- Levels a wall light on an outlet box that sits at any angle. Datum: the front face of the crossbar it turns on, at the pivot.
- Pivot: an M4 screw. A second M4 screw, 9.5 mm away in the crossbar, locks it. Heads are 8 mm across. Half a turn is needed.
- It must pass over the box screws' heads, 2.9 mm high and 35 to 44.5 mm from the pivot, and over a ground screw 3.6 mm high, 26.5 mm from the pivot and opposite the lock screw.
- It holds two M4 × 20 studs, 35 mm either side of the pivot, with their tips 27 mm above the datum. Their heads, 3.1 mm high, point to the wall. They must be adjustable 5 mm outward.
- A 3.2 mm lock nut on each stud must stay under 21 mm.
- Stay within 55 mm of the pivot.
- Pull: 48 N per stud.
- Hidden, damp; 20,000 a year.

The middle must lie flat on the crossbar while the ends carry studs over screw heads, so the bar is cranked at both ends. The rise is 12 mm. A stud's head then starts 5 mm behind the bar, which is its travel, and still clears the box screws by 1 mm. The lock nuts end at 17.2 mm.

A half-circle slot of 9.5 mm radius takes the lock screw through the half turn. It lies on one side of the pivot only, so the bar reaches 15.5 mm on that side and 9.5 mm on the other, where the ground screw passes.

The bar is 84 mm long, 25 mm wide and 2 mm thick. Pivot hole and slot leave 16 mm at the middle: 48 N × 35 mm on 10.7 mm³ gives about 157 MPa if the screw heads lend no support. This is to be tested.

A progressive die pierces, taps, cranks and parts it from galvanised DX51D. The bends have 2 mm inside radii and stay clear of the holes.

The model, in CadQuery:

```python
"""Swivel bar. It carries the studs along x, and its middle lies on z = 0."""

import math
import cadquery as cq

STUD_X = 35
STUD_D = 4
STUD_HOLE = 4.5
BAR_T = 2
LOCK_R = 9.5
SWIVEL_W, SWIVEL_BELOW, SWIVEL_L = 25, 15.5, 84  # the pivot lies off the middle, to leave room for the arc
SWIVEL_FLAT, SWIVEL_RISE, SWIVEL_ANGLE, SWIVEL_BEND = 17.5, 12, 60, 2  # its ends are cranked to pass over the box screws
SWIVEL_KNEE = SWIVEL_FLAT + SWIVEL_RISE / math.tan(math.radians(SWIVEL_ANGLE))


def lock_slot():
    """Half a turn, so that the studs can be levelled whichever way the crossbar lies."""
    inner, outer = LOCK_R - STUD_HOLE / 2, LOCK_R + STUD_HOLE / 2
    return (
        cq.Workplane("XY")
        .moveTo(-outer, 0)
        .threePointArc((0, -outer), (outer, 0))
        .threePointArc((LOCK_R, STUD_HOLE / 2), (inner, 0))
        .threePointArc((0, -inner), (-inner, 0))
        .threePointArc((-LOCK_R, STUD_HOLE / 2), (-outer, 0))
        .close()
        .extrude(BAR_T)
    )


def bends(body, *heights):
    """The edges across the bar at these heights, without those of its ends."""
    return body.edges("|Y").filter(
        lambda e: abs(e.Center().x) < SWIVEL_L / 2 - 1
        and any(abs(e.Center().z - z) < 0.01 for z in heights)
    )


top = SWIVEL_RISE + BAR_T
shift = BAR_T * math.tan(math.radians(SWIVEL_ANGLE / 2))
back = [(SWIVEL_FLAT, 0), (SWIVEL_KNEE, SWIVEL_RISE), (SWIVEL_L / 2, SWIVEL_RISE)]
front = [(SWIVEL_L / 2, top), (SWIVEL_KNEE - shift, top), (SWIVEL_FLAT - shift, BAR_T)]
half = back + front

bar = (
    cq.Workplane("XZ", origin=(0, SWIVEL_W - SWIVEL_BELOW, 0))
    .polyline(half + [(-x, z) for x, z in reversed(half)])
    .close()
    .extrude(SWIVEL_W)
)
bar = bends(bar, BAR_T, SWIVEL_RISE).fillet(SWIVEL_BEND)
bar = bends(bar, 0, top).fillet(SWIVEL_BEND + BAR_T)

bar = bar.cut(lock_slot())
bar = bar.cut(cq.Workplane("XY").circle(STUD_HOLE / 2).extrude(top))
bar = bar.cut(
    cq.Workplane("XY")
    .pushPoints([(-STUD_X, 0), (STUD_X, 0)])
    .circle(STUD_D / 2)
    .extrude(top)
)

result = bar
```
